On the inner side of a walking robot's shank, this plate links the ankle's driven flange to the knee housing and takes up to 15.8 N m in its own plane. Taking the ankle axis and the flange's face as datum, with y toward the knee, the flange has a 10 mm pilot, four M3 threads on radius 12, at 45° to the x and y axes, and a 3 mm dowel at y 12; the knee housing offers M4 threads with 6 mm dowel bushes at (±20.5, 95), on a face that lies 1.5 mm nearer the shank's middle; and an M3 stop pin ends on the flange's plane at y 43. The knee's motor, 26 across with 1.5 of slide each way, passes through at y 95.7; four plates are made a year.

The two mating faces differ by 1.5 mm, so a flat sheet won't do. I mill the plate from a block of 6061-T6 in two set-ups: 4 mm thick, with pads standing 1.5 proud at the knee end, then anodised.

The motor sits right between the knee's screws, so that end is a fork, with a hollow of radius 14.5 round the motor. Each ear has a radius of 5.5, which leaves 2.5 mm of wall round its bush seat.

Below the fork the plate narrows to 36. A window 18 wide, from y 51 to 75, lightens it and leaves two strips of 9. There the peak gives 15,800 / 756 = 21 MPa, so 4 mm is ample. The window keeps 6 mm of web under the motor's hollow and stays clear of the stop pin.

The part in CadQuery (millimetres):

```python
"""Inner shank plate."""

import math
import cadquery as cq


def polar(r, angle):
    return r * math.cos(math.radians(angle)), r * math.sin(math.radians(angle))


def ring(r, *angles):
    return [polar(r, a) for a in angles]


def grid(xs, ys):
    return [(x, y) for x in xs for y in ys]


SHANK = 138
CLEAR = {2: 2.4, 2.5: 2.9, 3: 3.4, 4: 4.5, 6: 6.6}
REAM_STOCK = 0.2
DOWEL_D = 3
LEAD_IN = 0.5
FIT = 0.02
DOWEL_FREE = DOWEL_D + FIT
BUSH_D = {3: 5, 4: 6}
BUSH_SEAT, BUSH_RUN_OUT = 2.5, 0.5
HALF = 15  # half a housing's thickness
OUT_Z = -16.5  # the flange's face, from the middle of its housing; in this part it is z = 0
PILOT_D = 10
LINK_R = 12
LINK_SCREWS = ring(LINK_R, 45, 135, 225, 315)
SHORT_C = 42.3
LARGE_MOTOR_D = 26
MOTOR_SLIDE = 1.5  # each way, to tension the belt
KNEE_ROOM = LARGE_MOTOR_D / 2 + MOTOR_SLIDE
LINK_T, LINK_END_R = 4, 18
LINK_GAP = -OUT_Z - HALF  # between a housing and a link plate
WINDOW_W = 18
EAR_Y = 20.5
EAR_DOWN = 43
EAR_R = 5.5
EAR_PAD = 8
SHANK_WINDOW, SHANK_STOP = (60, 66), 43  # from the ankle


def around(workplane, *discs):
    """The outline that runs anticlockwise round discs (x, y, r). A negative radius is an inside corner."""
    normals = []
    for (x0, y0, r0), (x1, y1, r1) in zip(discs, discs[1:] + discs[:1]):
        normals.append(math.atan2(y1 - y0, x1 - x0) - math.acos((r0 - r1) / math.hypot(x1 - x0, y1 - y0)))

    def rim(disc, angle):
        return disc[0] + disc[2] * math.cos(angle), disc[1] + disc[2] * math.sin(angle)

    outline = workplane
    for k, disc in enumerate(discs):
        comes, goes = normals[k - 1], normals[k]
        sweep = (goes - comes) % math.tau if disc[2] > 0 else -((comes - goes) % math.tau)
        start = rim(disc, comes)
        outline = outline.lineTo(*start) if k else outline.moveTo(*start)
        outline = outline.threePointArc(rim(disc, comes + sweep / 2), rim(disc, goes))
    return outline.close()


EARS = grid((-EAR_Y, EAR_Y), (-EAR_DOWN,))
SHANK_EARS = [(x, SHANK + y) for x, y in EARS]
SHANK_PAD = SHANK - EAR_DOWN - EAR_PAD


def shank_outline(workplane):
    """From the ankle at the origin; the knee's motor passes between its ears."""
    waist = SHANK_WINDOW[0]
    return around(workplane, (0, 0, LINK_END_R), (LINK_END_R + 30, waist, -30), (*SHANK_EARS[1], EAR_R),
                  (0, SHANK - SHORT_C, -KNEE_ROOM), (*SHANK_EARS[0], EAR_R), (-LINK_END_R - 30, waist, -30))


top = cq.Workplane("XY", origin=(0, 0, LINK_T))
under = cq.Workplane("XY", origin=(0, 0, -LINK_GAP))

# the plate, with pads left under the ears
plate = shank_outline(under).extrude(LINK_T + LINK_GAP)
plate = plate.cut(
    cq.Workplane("XY")
    .box(80, SHANK_PAD + 40, LINK_GAP, centered=(True, False, False))
    .translate((0, -40, -LINK_GAP))
)

# the window
plate = (
    plate.copyWorkplane(top)
    .center(0, sum(SHANK_WINDOW) / 2)
    .slot2D(SHANK_WINDOW[1] - SHANK_WINDOW[0] + WINDOW_W, WINDOW_W, 90)
    .cutBlind(-LINK_T)
)

# the ears' screws, and the bush seats with the drill's run-out
plate = plate.copyWorkplane(top).pushPoints(SHANK_EARS).hole(CLEAR[4])
plate = (
    plate.copyWorkplane(under)
    .pushPoints(SHANK_EARS)
    .circle(BUSH_D[4] / 2)
    .cutBlind(BUSH_SEAT)
)
plate = (
    plate.copyWorkplane(under)
    .pushPoints(SHANK_EARS)
    .circle((BUSH_D[4] - REAM_STOCK) / 2)
    .cutBlind(BUSH_SEAT + BUSH_RUN_OUT)
)

# the stop's screw, and the holes by which the link sits on an output flange
plate = plate.copyWorkplane(top).pushPoints([(0, SHANK_STOP)] + LINK_SCREWS).hole(CLEAR[3])
plate = plate.copyWorkplane(top).pushPoints([(0, LINK_R)]).hole(DOWEL_FREE)
plate = plate.copyWorkplane(top).hole(PILOT_D)

# the lead-in at the pilot bore's mouth
plate = plate.edges(cq.selectors.NearestToPointSelector((0, 0, 0))).chamfer(LEAD_IN)

result = plate
```
